- Upright wall between a pallet stacker's mast and its body; 400 a year, used indoors.
- Datum: y from the centre line, z from the floor, mm.
- Edges: flank plates' inner faces at y ±350.5; roof underside at z 1,380.5; cross beam against the front face, z 20 to 77. Deck (z 320) and shelf (z 784) meet the rear face.
- Lifting-chain brackets, front: M12 at y ±199, z 1,000 and 1,038. Each is pulled up with 7.4 kN, 33 ahead of the face.
- Seven power units, rear, y -312 to 130, z 355 to 778: M5 feet to their drawings; they shed heat here.
- M8: cylinder stay (±43, 1,205); pump mounts (150 and 300, 528 and 618); hose clamp (118, 165).
- M6: panel (±286, 1,185 and 1,345); battery straps (±185, 1,112); guard (±148, 102; ±120, 1,098).
- M5: cable bracket (92, 1,040 and 1,060). M12x1 switch: (-292, 828).
- 32 mm grommets: (48, 1,135), (118, 98), (-200, 108).

Nearly everything here is a hole position in one plane, so the part is a single flat plate, laser-cut from S355 and then drilled and tapped in a jig. It measures 701 x 1,360.5 mm and fills the frame from the beam's underside to the roof.

The 7.94 mm thickness comes from the threads. An M8 gets six turns, so pump mounts, cylinder stay and power units screw straight in without nuts. The chains pull 37 mm ahead of the plate's middle and bend it: 14.8 kN x 37 mm on 7,360 mm³ is about 74 MPa over the full width. Beside the brackets it is higher, which is to be tested.

Chain brackets, guard and cable bracket get clearance holes instead, because their screws come from the rear and bite in the parts in front. The plate also spreads the power units' heat over almost a square metre of steel. Three plain 32 mm holes take the grommets for cables and oil pipe.

The part in build123d (millimetres):

```python
"""Bulkhead."""

import math
from typing import NamedTuple
from build123d import *

X = Vector(1, 0, 0)
Z = Vector(0, 0, 1)
SIDES = (1, -1)  # left, right
CUT = Mode.SUBTRACT
HOME = Location()
T3 = 3.04
T5 = 4.76
T6 = 6.35
T8 = 7.94
T10 = 9.53
T19 = 19.05
CLEARANCE = {3: 3.4, 4: 4.5, 5: 5.5, 6: 6.6, 8: 9, 10: 11, 12: 13.5, 16: 17.5}
CAP, BUTTON, SUNK = "ISO4762", "ISO7380", "ISO10642"
HEADS = {  # across, high, key
    CAP: {3: (5.5, 3, 2.5), 4: (7, 4, 3), 5: (8.5, 5, 4), 6: (10, 6, 5), 8: (13, 8, 6), 10: (16, 10, 8), 12: (18, 12, 10)},
    BUTTON: {4: (7.6, 2.2, 2.5), 5: (9.5, 2.75, 3), 6: (10.5, 3.3, 4), 8: (14, 4.4, 5)},
    SUNK: {4: (8.96, 2.48, 2.5)},
}
MAST_HALF = 360
MAST_TOP = 1390
INNER_FOOT = 85
STROKE = 755  # half of the forks' rise
CHAIN_Y = 199
ANCHOR_Z = 1080
PORT_Y = 118
PORT_Z = 98
STAY_DEEP = 41.275
STAY_Z = 1205
LOW_PILLAR = (148, 102)
HIGH_PILLAR = (120, 1098)
HEEL_X = 345
FACE_BACK = HEEL_X - T8
FLAP_SWITCH = (208, 162)
FLOOR_GAP = 20
BEAM_X = (165, 292)
BULKHEAD_X = BEAM_X[0]
STAY_X = (BULKHEAD_X + T3, BULKHEAD_X + T3 + STAY_DEEP)
WALL_X, WALL_HALF = BULKHEAD_X - T8, MAST_HALF - T10
ROOF_Z = MAST_TOP - T10
DECK_Z, SHELF_Z = 320, 784
DECK_TOP, SHELF_TOP = DECK_Z + T19, SHELF_Z + T6
BATTERY_HIGH = 300
STRAP_Y = 185
RUNNER = (220, 30, 6)
BATTERY_Z = SHELF_TOP + RUNNER[2]
BATTERY_TOP = BATTERY_Z + BATTERY_HIGH
HOME_SWITCH_X = -117
PUMP_Y = 225
BUFFER_Z = 573
HOSE_CLAMP_Z = 165
TRACTION_DRIVE_AT, TRACTION_DRIVE = (-15, 655), (140, 200, 45)
STEER_DRIVE_AT, STEER_DRIVE = (-162, 405), (110, 100, 38)
CONVERTER_AT, CONVERTER = (-270, 405), (84, 100, 38)
FUSE_BOX_AT, FUSE_BOX = (-245, 712), (116, 116, 45)
MINUS_BAR_AT, MINUS_BAR = (-200, 600), (176, 56, 20)
CONTACTOR_Y = (-140, 100)
CONTACTOR = (60, 96, 45)
LINK_Z = 730
CASE_FOOT = 4
PANEL, PANEL_Z, PANEL_GAP = (600, 200, 8), 1265, 10
PANEL_X = WALL_X - PANEL_GAP - T5
DRAW_WIRE_Y = -200
DRAW_WIRE_SOCKET_Z = 108
TRACK_Y = (48, 164)
TRACK_FIXED_Z = 1065
BUSH_D = 32


class Screws(NamedTuple):
    """Like screws. Each seat lies under a head with its Z outward; the set repeats at each place in `on`."""

    standard: str
    d: int
    length: int
    grip: float
    seats: list
    on: tuple = (HOME,)

    @property
    def placed(self):
        return self._replace(seats=[place * seat for place in self.on for seat in self.seats], on=(HOME,))


def facing(way, *points):
    """A place at each point, with its Z along way and, where it can be, its Y upward."""
    across = X if abs(Vector(way).Z) > 0.999 else Z.cross(Vector(way))
    return [Location(Plane(point, x_dir=across, z_dir=way)) for point in points]


def both(half, middle=0):
    return middle - half, middle + half


def case_screws(size, d, length, *places):
    """Four screws through the foot of a cased unit whose body stands toward -X."""
    corners = [(-CASE_FOOT, y, z) for y in both(size[0] / 2 - 8) for z in both(size[1] / 2 - 6)]
    return Screws(CAP, d, length, CASE_FOOT, facing(-X, *corners), places)


ANCHOR_BRACKETS = [Pos(BULKHEAD_X, side * CHAIN_Y, ANCHOR_Z) * Rot(-90, 0, 0) for side in SIDES]
PILLAR_SPOTS = [(side * y, z) for y, z in (LOW_PILLAR, HIGH_PILLAR) for side in SIDES]
BUFFER_SPOTS = [(y, z) for y in both(75, PUMP_Y) for z in both(45, BUFFER_Z)]
HOSE_STUD = facing(X, (WALL_X, PORT_Y, HOSE_CLAMP_Z))
STRAPS = [Pos(0, side * STRAP_Y, 0) for side in SIDES]
TRACTION_DRIVE_ON, STEER_DRIVE_ON, CONVERTER_ON, FUSE_BOX_ON, MINUS_BAR_ON = (Pos(WALL_X, *at) for at in (TRACTION_DRIVE_AT, STEER_DRIVE_AT, CONVERTER_AT, FUSE_BOX_AT, MINUS_BAR_AT))
CONTACTORS = [Pos(WALL_X, y, LINK_Z) for y in CONTACTOR_Y]
PANEL_SPOTS = [(y, z) for y in both(PANEL[0] / 2 - 14) for z in both(PANEL[1] / 2 - 20, PANEL_Z)]
LIMIT_SPOT = (-292, INNER_FOOT + STROKE - 12)  # the rail's foot passes it just before the end of the stroke
SWITCH_NUTS = facing(Z, (HOME_SWITCH_X, 0, DECK_TOP)) + facing(-X, (WALL_X, *LIMIT_SPOT), *[(FACE_BACK, side * FLAP_SWITCH[0], FLAP_SWITCH[1]) for side in SIDES])
WALL_BUSHES = facing(-X, (WALL_X, TRACK_Y[0], 1135), (WALL_X, PORT_Y, PORT_Z), (WALL_X, DRAW_WIRE_Y, DRAW_WIRE_SOCKET_Z))
ANCHOR_SCREWS = Screws(CAP, 12, 20, T8, facing(-X, (-T8, 42, 0), (-T8, 80, 0)), ANCHOR_BRACKETS)
STAY_SCREWS = Screws(CAP, 8, 60, STAY_X[1] + 7 - BULKHEAD_X, facing(X, *[(STAY_X[1] + 7, y, STAY_Z) for y in both(43)]))
PILLAR_SCREWS = Screws(CAP, 6, 20, T8, facing(-X, *[(WALL_X, *spot) for spot in PILLAR_SPOTS]))
TRACK_BRACKET_SCREWS = Screws(CAP, 5, 16, T8, facing(-X, *[(WALL_X, TRACK_Y[0] + 44, z) for z in both(10, TRACK_FIXED_Z - 15)]))
STRAP_HEAD_SCREWS = Screws(CAP, 6, 10, T3, facing(-X, (WALL_X - T3, 0, BATTERY_TOP + 16)), STRAPS)  # low enough for a key to reach them under the body's top cover
TRACTION_DRIVE_SCREWS, STEER_DRIVE_SCREWS = case_screws(TRACTION_DRIVE, 5, 12, TRACTION_DRIVE_ON), case_screws(STEER_DRIVE, 5, 12, STEER_DRIVE_ON)
CONVERTER_SCREWS, FUSE_BOX_SCREWS = case_screws(CONVERTER, 5, 12, CONVERTER_ON), case_screws(FUSE_BOX, 5, 12, FUSE_BOX_ON)
MINUS_BAR_SCREWS, CONTACTOR_SCREWS = case_screws(MINUS_BAR, 5, 12, MINUS_BAR_ON), case_screws(CONTACTOR, 5, 12, *CONTACTORS)
POWER_SCREWS = Screws(CAP, 5, 12, CASE_FOOT, [seat for unit in (TRACTION_DRIVE_SCREWS, STEER_DRIVE_SCREWS, CONVERTER_SCREWS, FUSE_BOX_SCREWS, MINUS_BAR_SCREWS, CONTACTOR_SCREWS) for seat in unit.placed.seats])
PANEL_SCREWS = Screws(CAP, 6, 25, T5 + PANEL_GAP, facing(-X, *[(PANEL_X, *spot) for spot in PANEL_SPOTS]))


def outline(corners):
    """A face through corners (u, v) or (u, v, radius)."""
    points, turns = [Vector(*corner[:2]) for corner in corners], []
    for k, (corner, point) in enumerate(zip(corners, points)):
        if len(corner) < 3 or not corner[2]:
            turns.append([point])
            continue
        back, on = (points[k - 1] - point).normalized(), (points[(k + 1) % len(points)] - point).normalized()
        half = math.acos(back.dot(on)) / 2
        reach, rise = corner[2] / math.tan(half), corner[2] / math.sin(half) - corner[2]
        turns.append([point + back * reach, point + (back + on).normalized() * rise, point + on * reach])
    edges = []
    for turn, following in zip(turns, turns[1:] + turns[:1]):
        if len(turn) > 1:
            edges.append(Edge.make_three_point_arc(*turn))
        edges.append(Edge.make_line(turn[-1], following[0]))
    return Face(Wire(edges))


def oblong(us, vs, r=0):
    return outline([(us[0], vs[0], r), (us[1], vs[0], r), (us[1], vs[1], r), (us[0], vs[1], r)])


def along_z(sketch, zs, mode=Mode.ADD):
    """Extrudes an (x, y) sketch."""
    extrude(Plane.XY.offset(zs[0]) * sketch, zs[1] - zs[0], dir=Z, mode=mode)


def block(xs, ys, zs, r=0, mode=Mode.ADD):
    along_z(oblong(xs, ys, r), zs, mode)


def turned(profile, mode=Mode.ADD, place=HOME):
    """Revolves an (r, z) profile about the Z axis of place."""
    revolve(place * (Plane.XZ * outline(profile)), Axis.Z.located(place), mode=mode)


def disc(d, zs, places=(HOME,), mode=Mode.ADD):
    """A cylinder on the Z axis of each place."""
    with Locations(*[place * Pos(0, 0, sum(zs) / 2) for place in places]):
        Cylinder(d / 2, zs[1] - zs[0], mode=mode)


def bore(d, zs, places=(HOME,)):
    disc(d, zs, places, CUT)


def clear(screws):
    """Clearance holes under the heads."""
    bore(CLEARANCE[screws.d], (-screws.grip - 1, 1), screws.seats)
    if screws.standard == SUNK:
        across = HEADS[SUNK][screws.d][0]
        for seat in screws.seats:
            turned([(0, 1), (across / 2 + 1, 1), (0, -across / 2)], CUT, seat)


def tap_through(screws, t):
    bore(screws.d, (-screws.grip - t, -screws.grip), screws.seats)


with BuildPart() as wall:
    block((WALL_X, BULKHEAD_X), both(WALL_HALF), (FLOOR_GAP, ROOF_Z))
    bore(BUSH_D, (-T8, 0), WALL_BUSHES)
    bore(12, (-T8, 0), SWITCH_NUTS[1:2])
    bore(8, (-T8, 0), facing(-X, *[(WALL_X, *spot) for spot in BUFFER_SPOTS]))
    bore(8, (0, T8), HOSE_STUD)
    for screws in (ANCHOR_SCREWS, PILLAR_SCREWS, TRACK_BRACKET_SCREWS):
        clear(screws.placed)
    for screws in (POWER_SCREWS, PANEL_SCREWS, STAY_SCREWS, STRAP_HEAD_SCREWS):
        tap_through(screws.placed, T8)

result = wall.part
```
